Inside a small toy gearbox, one piece must hold the free ends of the shafts and keep the motor in place. Its seat on the gearbox body is x = 0, positive toward the gears; y and z run from the body's front and underside. All in mm.

- Body opening: y 7.6 to 82, z 2 to 28.4.
- Screws of 2.2 at (10.6, 5) and (48, 25), each in a spigot 3.8 wide that stands 0.8 past the seat.
- Posts of 5, ribbed to the nearest wall, pass at (16, 4.4) and (66, 26.4).
- Output shaft, 4 mm, at (18, 18), greased, pressing here with up to 20 N; room for its bearing from x −4.3 to 9.
- Pins of 2 mm at (26.9, 10.8), (32.6, 19.6) and (40.1, 12.3), ending at x 3.6, 0.9 and −0.4. Their gears begin at 6.1, 3.3 and 2.55.
- The motor's flat side touches x = 0.
- Nothing beyond x −4.3.
- 20,000 a year.

Gear centres depend on this piece lining up with the body, so it sits on the two spigots in recesses 3.85 mm wide, with 0.025 mm a side. The rest is a flat plate 1.8 mm thick. Its inner face lies at the seat and so holds the motor down.

The spigots stand 42.4 mm apart, and two round recesses would allow only 0.05 mm of difference in spacing between cover and body. Two ABS mouldings of this size commonly differ by about 0.1 mm, so some covers would not go on freely. The recess at (48, 25) is therefore a slot 4.1 mm long, pointing at the other spigot. It allows 0.175 mm and still keeps the cover from turning. The screw's hole there is a slot too, 2.4 mm wide and 2.65 mm long, because a round one would bind on the screw at 0.125 mm.

It is injection moulded in ABS, because bosses of different heights then cost nothing extra. Three bosses 4.6 mm wide rise to 0.1 mm short of their gears and hold the pins in 2.02 mm holes.

The shaft's boss is 7.6 mm wide and stands out on both sides of the plate, 8 mm long in all. Its bore tapers for the mould, except for a straight 3 mm land of 4.07 mm at the outer end. There even the full 20 N gives under 2 MPa. Two slots, open to the edge, let the ribbed posts pass.

CAD program (CadQuery, mm):

```python
"""Gear cover. Holds the shaft's left bearing and the gear pins' other ends, and keeps the motor in its cradle.

Here x runs from the middle of the gearbox body: the seat, x = 0 in the brief, lies at x = -19.6. y and z are the brief's.
"""

import math
import cadquery as cq

PITCH = 12
THICK = 6
PLAY = 0.2  # between neighbours, and in every running fit but the gears' and the shaft's
CBORE_DEEP = 2
LEAD_IN = 0.2
DRAFT = 0.6
SHAFT = 4
SHAFT_PLAY = 0.05
BEARING, BEARING_LAND, BEARING_BOSS = (15.8, 23.8), 3, 7.6  # to each side of the middle, in case and gear cover
BLOCK_H = 3 * PITCH
BLOCK_L = 7 * PITCH
SOCKET_WALL = THICK - CBORE_DEEP
WALL, GAP, LINER = 2.2, 2.1, 1.7  # the body's plain walls; the gap and the inner wall behind its front and top
WEB_LEFT, WEB_RIGHT = -4.5, -2.7
ROOM_Y, ROOM_Z = (SOCKET_WALL + GAP + LINER, BLOCK_L - WALL), (WALL, BLOCK_H - SOCKET_WALL - GAP - LINER)
CRANK_Y, CRANK_Z = 1.5 * PITCH, 1.5 * PITCH
SCREW_HOLE = 2.4
BOSS = 5
CHEEK_SCREWS = [(16, 4.4), (66, 26.4)]
COVER_SCREWS = [(10.6, 5), (48, 25)]
COVER, SPIGOT, SPIGOT_HIGH = 1.8, 3.8, 0.8  # the gear cover sits on a spigot at each screw
SPIGOT_SLOT = 0.25  # recess and hole at the second screw are so much longer than wide: cover and body may differ in spacing
SLOT_ANGLE = math.degrees(math.atan2(COVER_SCREWS[1][1] - COVER_SCREWS[0][1], COVER_SCREWS[1][0] - COVER_SCREWS[0][0]))  # toward the first screw
MOTOR_FLATS = 15.1
MODULE = 0.5
STEP_PINION = 10
STEP_WHEEL = 32
OUTPUT_TEETH = 36
CROWN_TIP = 1.75
CROWN_ROOT = 2.7
CROWN_DISC = 1.3
LAYER = 2.8
GEAR_HUB_LONG = 3
TRAIN_ANGLES = (-39, 57.5, -44)  # from each shaft to the next, toward the motor
PIN, PIN_LONG, PIN_BOSS = 2, 16, 4.6
GEAR_PLAY = 0.07  # in every gear's bore and in the shaft's bearings: with all of it taken up, the contact ratio is 1.1
PIN_SEAT = PIN + 0.02
SHAFT_BORE = SHAFT + GEAR_PLAY
SLOPE = math.tan(math.radians(DRAFT))
MOTOR_X, COVER_X = WEB_LEFT - MOTOR_FLATS / 2, WEB_LEFT - MOTOR_FLATS


def toward(start, distance, angle):
    """The place (y, z) at a distance and an angle from another."""
    return start[0] + distance * math.cos(math.radians(angle)), start[1] + distance * math.sin(math.radians(angle))


THIRD_AT = toward((CRANK_Y, CRANK_Z), MODULE * (STEP_PINION + OUTPUT_TEETH) / 2, TRAIN_ANGLES[0])
SECOND_AT = toward(THIRD_AT, MODULE * (STEP_PINION + STEP_WHEEL) / 2, TRAIN_ANGLES[1])
CROWN_AT = toward(SECOND_AT, MODULE * (STEP_PINION + STEP_WHEEL) / 2, TRAIN_ANGLES[2])
CROWN_X = MOTOR_X - CROWN_ROOT  # the floor of its teeth
SECOND_X = MOTOR_X - CROWN_TIP + 0.5
THIRD_X = SECOND_X + LAYER
GEAR_PINS = [
    (THIRD_AT, THIRD_X - GEAR_HUB_LONG, 0),
    (SECOND_AT, SECOND_X - GEAR_HUB_LONG, WEB_RIGHT),
    (CROWN_AT, CROWN_X - CROWN_DISC - 1, WEB_LEFT + 0.5),
]


def wall_hole(x, at, diameter, deep, lead_in, slope=0):
    """A hole from x toward -x with a lead-in."""
    r = diameter / 2
    return (
        cq.Workplane("XY", origin=(x, *at))
        .polyline([(-deep, 0), (-deep, r - deep * slope), (-lead_in, r), (lead_in, r + 2 * lead_in), (lead_in, 0)])
        .close()
        .revolve(360, (0, 0, 0), (1, 0, 0))
    )


def bearing_bore():
    """The shaft's bearing: it narrows from a lead-in to the straight land at the outer end."""
    deep = BEARING[1] - BEARING[0] - BEARING_LAND
    land = across(-BEARING[1], (CRANK_Y, CRANK_Z)).circle(SHAFT_BORE / 2).extrude(BEARING_LAND)
    return wall_hole(-BEARING[0], (CRANK_Y, CRANK_Z), SHAFT_BORE + 2 * deep * SLOPE, deep, 0.3, slope=SLOPE).union(land)


def across(x, at=(0, 0)):
    """The plane across the block at x, with y and z as its own x and y."""
    return cq.Workplane("YZ", origin=(x, *at))


def post(at, diameter, root, tip):
    """A round boss along x that has its diameter at the root."""
    r = diameter / 2
    return (
        cq.Workplane("XY", origin=(0, *at))
        .polyline([(root, 0), (root, r), (tip, r - abs(tip - root) * SLOPE), (tip, 0)])
        .close()
        .revolve(360, (0, 0, 0), (1, 0, 0))
    )


cover = (
    across(COVER_X, (sum(ROOM_Y) / 2, sum(ROOM_Z) / 2))
    .rect(ROOM_Y[1] - ROOM_Y[0] - 0.2, ROOM_Z[1] - ROOM_Z[0] - 0.2)
    .extrude(-COVER)
    .edges("|X")
    .fillet(1)
)
for (y, z), way in zip(CHEEK_SCREWS, (-1, 1)):
    cover = cover.cut(across(COVER_X, (y, z + way * BOSS / 2)).slot2D(2 * BOSS + 0.4, BOSS + 0.4, 90).extrude(-COVER))

cover = cover.cut(across(COVER_X, COVER_SCREWS[0]).circle(SCREW_HOLE / 2).extrude(-COVER))
cover = cover.cut(wall_hole(COVER_X, COVER_SCREWS[0], SPIGOT + SHAFT_PLAY, SPIGOT_HIGH, LEAD_IN))

for diameter, deep in ((SCREW_HOLE, COVER), (SPIGOT + SHAFT_PLAY, SPIGOT_HIGH)):
    cover = cover.cut(
        across(COVER_X, COVER_SCREWS[1]).slot2D(SPIGOT_SLOT + diameter, diameter, SLOT_ANGLE).extrude(-deep)
    )
small, large = (SPIGOT + SHAFT_PLAY + 2 * rise for rise in (-LEAD_IN, 2 * LEAD_IN))  # the slot's lead-in
cover = cover.cut(
    across(COVER_X - 2 * LEAD_IN, COVER_SCREWS[1])
    .slot2D(SPIGOT_SLOT + small, small, SLOT_ANGLE)
    .workplane(offset=3 * LEAD_IN)
    .slot2D(SPIGOT_SLOT + large, large, SLOT_ANGLE)
    .loft(ruled=True)
)

for end in BEARING:
    cover = cover.union(post((CRANK_Y, CRANK_Z), BEARING_BOSS, COVER_X - COVER / 2, -end))
cover = cover.cut(bearing_bore())

for at, gear_start, pin_end in GEAR_PINS:
    tip = gear_start - PLAY / 2
    cover = cover.union(post(at, PIN_BOSS, COVER_X, tip))
    cover = cover.cut(wall_hole(tip, at, PIN_SEAT, gear_start - pin_end + PIN_LONG, 0.3))

result = cover
```
